Inside the printed ring finger of a prosthetic hand, a hidden crank joins two shafts, so that the outer fingers are driven as firmly as the inner ones.

Measured from the knuckle shaft's axis, seen from the little finger's side:
- Knuckle shaft: ground hexagon, 5.03 mm across flats, its corners turned down to 5.6 mm diameter. One flat faces the second shaft, turned 1° clockwise from the line between them.
- Second shaft: round, 5.05 mm, 15.5 mm away.
- Both must be held without play; the part is pressed on along them.
- Room: a slot in the finger, 3.6 mm wide and open at the knuckle end. It reaches 5.1 mm to either side of the knuckle shaft's axis, and narrows to a round end of radius 4.6 mm about the other shaft.
- Worst case: 13.3 N m passes from one shaft to the other, in either direction.

One per hand, 200 a year.

The torque of 13.3 N m puts 860 N on the far shaft, in a slot 3.6 mm wide. That calls for steel. The lever is 3 mm thick, with ends of 4.8 and 4.3 mm radius, which leaves 0.3 mm on each side in the slot.

Its weakest place is across the hexagon, where two strips of about 2 mm remain beside the corners. The section there is 37 mm³, so the stress is 13,300 N mm / 37 = 360 MPa. The press fit adds more: reckoned as a round ring of 5 and 9.6 mm, 0.03 mm of interference puts about 800 MPa round the bore. The load adds 360 x 2.8 / 4.8 = 210 MPa there, which makes about 1,000 MPa. The shaft also presses on the bore with about 450 MPa, square to that pull, and the two together count as √(1,000² + 1,000 x 450 + 450²) = 1,290 MPa. 42CrMo4 hardened to 45 HRC yields at about 1,300 MPa, so as drawn nothing is left for the socket's corners, where the stress gathers, and they may yield. The socket must therefore be 5.015 mm across flats, not 5 mm. Half the interference leaves 400 + 210 = 610 MPa round the bore and 225 MPa on it, which count as about 750 MPa. It is still tight, and the hard sockets don't wear loose as the load reverses.

The outline is flat, so it is laser-cut with small holes, which are then drilled in a jig. The hexagon, drawn at 5 mm, is to be broached to 5.015 mm before hardening, 0.015 mm tight on the shaft. The round eye is ground afterwards to 5.03 mm, 0.02 mm tight.

CAD program (FreeCAD, mm):

```python
"""Outer lever."""

import math
import FreeCAD as App
import Part
from FreeCAD import Vector


def polar(centre, radius, angle):
    return centre[0] + radius * math.cos(math.radians(angle)), centre[1] + radius * math.sin(math.radians(angle))


def bearing_of(start, end):
    return math.degrees(math.atan2(end[1] - start[1], end[0] - start[0]))


CRANK_R, CRANK_ANGLE = 15.5, 92
PIVOT_D = 5
PRESS, FIRM = 0.02, 0.05  # interference of ground metal in reamed holes; of turned seats, and of pins in nylon
OUTER_LEVER_X, OUTER_LEVER_R = (18.5, 21.5), (4.8, 4.3)  # in the ring finger's root: the knuckle shaft drives the second shaft's far end through it
LEVER_HEX = 5
SECTOR_ANGLE = 211
OUTER_LEVER = [(0, 0, OUTER_LEVER_R[0]), (CRANK_R, 0, OUTER_LEVER_R[1])]
OUTER_LEVER_HOLES = [((0, 0), LEVER_HEX - 0.2), ((CRANK_R, 0), PIVOT_D + FIRM - PRESS)]


def outline(circles):
    """The face inside a band that runs anticlockwise round circles (x, y, radius)."""
    following = circles[1:] + circles[:1]
    normals = []
    for (*a, ra), (*b, rb) in zip(circles, following):
        normals.append(bearing_of(a, b) - math.degrees(math.acos((ra - rb) / math.dist(a, b))))
    edges = []
    for (*a, ra), (*b, rb), normal, turned in zip(circles, following, normals, normals[1:] + normals[:1]):
        middle = normal + (turned - normal) % 360 / 2
        start, end = Vector(*polar(a, ra, normal)), Vector(*polar(b, rb, normal))
        edges.append(Part.LineSegment(start, end).toShape())
        edges.append(Part.Arc(end, Vector(*polar(b, rb, middle)), Vector(*polar(b, rb, turned))).toShape())
    return Part.Face(Part.Wire(edges))


def hexagon(flats):
    """A broached socket, with two of its flats square to X."""
    corner_r = 0.5
    centres_r = (flats / 2 - corner_r) / math.cos(math.radians(30))
    return outline([(*polar((0, 0), centres_r, 30 + 60 * i), corner_r) for i in range(6)])


def plate(circles, holes, thickness):
    flat = outline(circles).extrude(Vector(0, 0, thickness))
    for centre, d in holes:
        flat = flat.cut(Part.makeCylinder(d / 2, thickness + 2, Vector(*centre, -1)))
    return flat


thickness = OUTER_LEVER_X[1] - OUTER_LEVER_X[0]
lever = plate(OUTER_LEVER, OUTER_LEVER_HOLES, thickness)
socket = hexagon(LEVER_HEX).rotated(Vector(0, 0, 0), Vector(0, 0, 1), SECTOR_ANGLE - CRANK_ANGLE)
socket = socket.translated(Vector(0, 0, -1)).extrude(Vector(0, 0, thickness + 2))

result = lever.cut(socket).removeSplitter()
Part.show(result)
```
